A carriage on a linear axis must tell a fork-shaped light sensor that it is home. Please design the vane that does it.

It mounts on the carriage's flat vertical side, on two M3 threads 40 mm apart in a level line. Take that line and that face as zero. The sensor stands still below. Its slot runs along the travel, 5 mm wide, with its middle 8.2 mm out from the face. The fork's top is 10 mm below the screw line, the light beam 3 mm lower, and the slot is 9 mm deep.

The carriage passes at up to 2 m/s, and the signal should last at least 40 mm of travel. The axis works indoors and gets knocked about on hire. 500 a year.

The vane has to hang 8.2 mm out from its mounting face, so the part is a strip with two opposite bends. Laser-cut and bent DC01 needs no tool of its own, and 1.5 mm sheet leaves 1.75 mm on each side in the 5 mm slot. Zinc protects it.

The step outward lies just under the screws. Its underside is 7.3 mm below their line, 2.7 mm above the fork. From there the vane drops to 15 mm, which puts it 5 mm into the fork and 2 mm past the beam, with 4 mm left to the slot's floor.

The vane is 50 mm long, so the signal outlasts the 40 mm asked for. The mounting strip is 60 mm long, with reliefs beside the first bend so that the sheet does not tear there. Two 3.4 mm holes take the M3 screws.

The model, in build123d:

```python
"""Home flag."""

import math
from build123d import *

PX = (1, 0, 0)
PY = (0, 1, 0)
NZ = (0, 0, -1)
SIDES = (-1, 1)
CLEAR = {3: 3.4, 4: 4.5, 5: 5.5}
SENSOR_SLOT_Z = 33
BEND_R = 1
FLAG_Z, FLAG_HOLES, FLAG_PLATE_L, FLAG_L, FLAG_TOP = 61.5, 40, 60, 50, 4.5
SENSOR_W = 13.4
SENSOR_TOP = 18.5
SENSOR_HOLES = 19
FLAG_DIP = 5  # into the fork, 2 past its beam
SENSOR_SPACER = (SENSOR_HOLES + 10, 10, 1.5)  # keeps the home sensor's inner prong clear of the carriage
HOME_FLAG = (1.5, 5.8, SENSOR_W / 2 + SENSOR_SPACER[2], FLAG_Z - SENSOR_SLOT_Z - SENSOR_TOP + FLAG_DIP)  # thickness, step under the screws, reach, drop


def facing(way, point=(0, 0, 0)):
    """A place whose z points that way."""
    return Plane(origin=point, x_dir=PY if way[0] else PX, z_dir=way).location


def on(way, points):
    return Locations(*[facing(way, p) for p in points])


def near(vertices, points):
    return [v for v in vertices if any(math.dist((v.X, v.Y), p[:2]) < 1e-4 for p in points)]


class Bore(BasePartObject):
    """A plain hole into the face, with a lead-in or a countersink of 90 degrees at its mouth."""

    def __init__(self, d, depth, lead=0.0):
        down = Plane(origin=(0, 0, 0), z_dir=NZ)
        hole = Solid.make_cylinder(d / 2, depth, down)
        super().__init__(hole + Solid.make_cone(d / 2 + lead, d / 2, lead, down) if lead else hole, mode=Mode.SUBTRACT)


def flag(t, step, reach, drop):
    """A stepped vane: the face on the carriage's side is y = 0, the screws are at z = 0."""
    inside, outside = [(t, -step), (reach - t / 2, -step - t)], [(0, -step - t), (reach + t / 2, -step)]
    with BuildPart() as vane:
        with BuildSketch(Plane.YZ) as section:
            Polygon((0, FLAG_TOP), outside[0], inside[1], (reach - t / 2, -drop), (reach + t / 2, -drop), outside[1], inside[0], (t, FLAG_TOP), align=None)
            fillet(near(section.vertices(), inside), BEND_R)
            fillet(near(section.vertices(), outside), BEND_R + t)
        extrude(amount=FLAG_L / 2, both=True)
        with BuildSketch(Plane.XZ):
            with Locations((0, FLAG_TOP)):
                RectangleRounded(FLAG_PLATE_L, FLAG_TOP + step + t, 1, align=(Align.CENTER, Align.MAX))
            with Locations((0, BEND_R + t / 2 - step)):
                Rectangle(FLAG_L + 2 * t, step, align=(Align.CENTER, Align.MAX), mode=Mode.SUBTRACT)  # bend reliefs
        extrude(amount=-t)
        with on(PY, [(s * FLAG_HOLES / 2, t, 0) for s in SIDES]):
            Bore(CLEAR[3], t)
    return vane.part


result = flag(*HOME_FLAG)
```
